The data logger under a survey drone is a box open at the top, and this part closes it against rain. The box measures 230 by 128 mm with 20 mm corners; from its centre, with y along the length and zero height at the closing part's lower edge, its rim, 2 mm wide, lies at -1.4 under a foam seal 3.1 mm wide and 2 mm thick. Six M3 screws come up through wells at (±53, ±104) and (±53, 0), whose tops are at -5. A satellite aerial 28 mm square sits on top at (0, -72), its lead enters at (0, 100) through a grommet for an 8 mm hole in a 2 mm wall, and a 50 by 40 by 22 mm foam pad at (0, 50) holds down a battery whose top is at -16; 15,000 a year are needed.

An even squeeze on the seal governs the lid. Six bosses reach down to the wells at -5 and stop there, which leaves the foam 1.4 mm, a squeeze of 30%. Corner screws alone would leave 208 mm of lid free along each long side; the middle pair halves that.

The screws come from below into inserts in the bosses, so the top has only one opening, the aerial lead's grommet. A lip reaches 2 mm below the edge, inside the seal, and keeps the foam in place. Left round, the four corner bosses would stand past the lip and push 0.4 mm into the foam. They are therefore trimmed flush with the lip's outer face, 3.2 mm in from the edge, which still leaves 2 mm of wall beside the insert's hole.

PC-ABS is moulded with a 2 mm top, the thickness that the grommet needs. Three ribs across and one along, each 1.3 mm thick, stiffen it. They end at y = 20, so the battery's pad has a flat ceiling. The ceiling is at +4, where the 22 mm pad is pressed in by 2 mm.

A solid rim would not be fit to mould: it would be 4.4 mm thick, over twice the top, so it would sink and warp the face that presses the foam. That face therefore has a groove all round, 1.2 mm wide and 3 mm deep, just outside the lip. This leaves a 2 mm outer wall, right over the box's 2 mm rim.

CAD program (build123d, mm):

```python
"""Logger lid, drawn in the drone's frame: x forward, y to the left. The box's centre is at x = 42, y = 0, and the lid's lower edge at z = 115."""

import math
from build123d import *

CUT = Mode.SUBTRACT
SIDES = (1, -1)  # left, right


def both(*spots):
    """Each (x, y) on the left and on the right."""
    return [(x, s * y) for x, y in spots for s in SIDES]


M3_INSERT = 4
FOAM_W = 3.1
GROMMET_HOLE = 8
DRAFT = 1
DEEP_DRAFT = 0.6
RIB_T = 1.3
COVER_WALL = 2
SENSOR_X = 42
LOGGER_W = 128
LOGGER_L = 230
LOGGER_R = 20
LOGGER_SEAM = 115
LOGGER_TOP = 121
LOGGER_SCREW_XS = (SENSOR_X - 53, SENSOR_X + 53)
LOGGER_SCREW_Y = 104
LOGGER_BOSS_Z = 110
LOGGER_SCREWS = both(*((x, LOGGER_SCREW_Y) for x in LOGGER_SCREW_XS)) + [(x, 0) for x in LOGGER_SCREW_XS]  # in the corners, and halfway along each long side
AERIAL_PORT = Pos(SENSOR_X, 100, LOGGER_TOP)


def outline(points, plane=Plane.XY):
    """A polygon; a third number rounds that corner."""
    with BuildSketch(plane) as sketch:
        with BuildLine():
            Polyline(*[p[:2] for p in points], close=True)
        make_face()
        for x, y, r in (p for p in points if len(p) > 2 and p[2] > 0):
            fillet(sketch.vertices().sort_by_distance((x, y, 0))[0], r)
    return sketch.sketch


def pad(sketch, height, direction=(0, 0, 1), mode=Mode.ADD):
    extrude(sketch, height, dir=direction, mode=mode)


def posts(d, spots, z0, z1, mode=Mode.ADD, at=Location()):
    with Locations(*[at * Pos(x, y, (z0 + z1) / 2) for x, y in spots]):
        Cylinder(d / 2, abs(z1 - z0), mode=mode)


def holes(d, spots, z0, z1, at=Location()):
    posts(d, spots, z0, z1, CUT, at)


CENTRE = [(0, 0)]


def inset(points, by):
    """A clockwise polygon of (x, y, radius), drawn in on all sides."""
    result = []
    for a, b, c in zip(points[-1:] + points, points, points[1:] + points[:1]):
        u, v = (Vector(*b[:2]) - Vector(*a[:2])).normalized(), (Vector(*c[:2]) - Vector(*b[:2])).normalized()
        shift = Vector(u.Y + v.Y, -u.X - v.X) * (by / (1 + u.dot(v)))
        result.append((b[0] + shift.X, b[1] + shift.Y, b[2] and max(b[2] + by * math.copysign(1, u.cross(v).Z), min(b[2], 1))))
    return result


def oblong(x0, x1, y0, y1, r=0.0):
    (x0, x1), (y0, y1) = sorted((x0, x1)), sorted((y0, y1))
    return [(x0, y1, r), (x1, y1, r), (x1, y0, r), (x0, y0, r)]


def lean(height, draft=DEEP_DRAFT):
    return height * math.tan(math.radians(draft))


def draw(points, large, small, at, angle):
    """A prism that narrows from its outline at z = large to z = small."""
    with BuildPart() as prism:
        pad(outline(points), small - large)
        draft([f for f in prism.faces() if abs(f.normal_at().Z) < 0.5], Plane.XY, math.copysign(angle, small - large))
    return at * Pos(0, 0, large) * prism.part


def tapered(points, small, large, mode=Mode.ADD, at=Location(), draft=DEEP_DRAFT, true=None):
    """A drafted prism that grows from z = small to z = large. The outline holds at z = true, or else at the small end."""
    past = (large - (small if true is None else true)) * math.copysign(1, large - small)
    add(draw(inset(points, -lean(past, draft)), large, small, at, draft), mode=mode)


def cones(d, spots, small, large, mode=Mode.ADD, at=Location(), draft=DEEP_DRAFT):
    """Drafted bosses or cored holes; d holds at the small end."""
    radii = (d / 2, d / 2 + lean(abs(large - small), draft))
    with Locations(*[at * Pos(x, y, (small + large) / 2) for x, y in spots]):
        Cone(*(radii if small < large else radii[::-1]), abs(large - small), mode=mode)


LOGGER_PLAN = oblong(SENSOR_X - LOGGER_W / 2, SENSOR_X + LOGGER_W / 2, -LOGGER_L / 2, LOGGER_L / 2, LOGGER_R)

ceiling = LOGGER_TOP - COVER_WALL
with BuildPart() as lid:
    tapered(LOGGER_PLAN, LOGGER_TOP, LOGGER_SEAM, draft=DRAFT, true=LOGGER_SEAM)
    fillet(lid.edges().group_by(Axis.Z)[-1], 4)
    tapered(inset(LOGGER_PLAN, FOAM_W - 0.5), LOGGER_SEAM - 2, LOGGER_SEAM, draft=DRAFT)  # the lip; the groove below cuts its outer face
    with BuildPart(mode=CUT) as room:
        tapered(inset(LOGGER_PLAN, FOAM_W + 1.4), ceiling, LOGGER_SEAM - 2, draft=DRAFT)
        fillet(room.edges().group_by(Axis.Z)[-1], 1)
    for y in (-70, -25, 20):  # ribs
        tapered(oblong(SENSOR_X - LOGGER_W / 2 + 3.5, SENSOR_X + LOGGER_W / 2 - 3.5, y - RIB_T / 2, y + RIB_T / 2), LOGGER_SEAM, ceiling + 0.5)
    tapered(oblong(SENSOR_X - RIB_T / 2, SENSOR_X + RIB_T / 2, 3.5 - LOGGER_L / 2, 20), LOGGER_SEAM, ceiling + 0.5)
    cones(9, LOGGER_SCREWS, LOGGER_BOSS_Z, ceiling + 0.5)
    with BuildPart(mode=CUT):  # a groove thins the rim; the same cut trims lip and corner bosses clear of the foam
        tapered(inset(LOGGER_PLAN, COVER_WALL), LOGGER_SEAM + 3, LOGGER_BOSS_Z - 1, draft=DRAFT, true=LOGGER_SEAM)
        tapered(inset(LOGGER_PLAN, FOAM_W + 0.1), LOGGER_BOSS_Z - 2, LOGGER_SEAM + 4, CUT, draft=DRAFT, true=LOGGER_SEAM - 2)
    holes(M3_INSERT, LOGGER_SCREWS, LOGGER_BOSS_Z, ceiling)
    holes(GROMMET_HOLE, CENTRE, -3, 0, AERIAL_PORT)

result = lid.part
```
